Rain must not creep under the hood that covers a drone's avionics. Design the seal between the hood's rim and the flat deck below it; we need 12 a year.

Datum: the hood's centre. The rim is 260 × 379 mm outside with 36 mm corners, and its opening is 222 × 340 mm with 44 mm corners. Four M5 screws at (±122, ±95) pull it down. Round each screw the rim has a hard stop, 9 mm across, that meets the deck and holds the rim 2 mm above it.

The rim is printed plastic, 3 mm thick. The hood's 2.5 mm wall stands on it and stiffens it, but it still bends if it is pressed hard between the screws, which are 190 mm apart along the sides. The hood comes off for service.

A thin rim with few screws can't press a hard seal evenly, so the gasket is soft closed-cell EPDM foam; open cells would soak up the rain and pass it on. I make it 3 mm thick. The stops leave 2 mm, so it is squeezed by a third however tight the screws are: enough to follow an uneven rim without bowing it.

It covers the whole rim, about 19 mm wide, which gives a long path against creeping water and leaves no ledge for it to stand on.

The four holes are 9.6 mm, 0.3 mm clear of the stops all round, so no foam gets trapped under a stop and lifts the hood. Outside each hole 3.2 mm of foam remains, and inside it 6.2 mm.

The piece is flat and only 12 are needed a year, so it is laser-cut from sheet in one ring, with no joint to leak and no die to pay for.

The part in build123d (millimetres):

```python
"""Hood gasket."""

from build123d import *

CROSS_IN, CROSS_T, LEDGE = 116, 16, 4
CROSS_X = CROSS_IN + (CROSS_T - LEDGE) / 2
HOOD_Y = (-95, 95)
GASKET_T = 3
STOP_D = 9
HOOD_PLAN = (260, 379, 36)
HOOD_OPENING = (222, 340, 44)
BOTH = (1, -1)


def turned_twice(points):
    """Each point, and its twin half a turn round the hood's centre."""
    return [(side * x, side * y) for side in BOTH for x, y in points]


HOOD_SCREWS = turned_twice([(CROSS_X, y) for y in HOOD_Y])


def hood_rim(hole):
    with BuildSketch() as flat:
        RectangleRounded(*HOOD_PLAN)
        RectangleRounded(*HOOD_OPENING, mode=Mode.SUBTRACT)
        with Locations(*HOOD_SCREWS):
            Circle(hole / 2, mode=Mode.SUBTRACT)
    return flat.sketch


def gasket_outline():
    return hood_rim(STOP_D + 0.6)


shape = gasket_outline()
holes = {}
thickness = GASKET_T

with BuildPart() as part:
    extrude(shape, amount=thickness)
    for d, spots in holes.items():
        with Locations(*spots):
            Hole(d / 2)

result = part.part
```
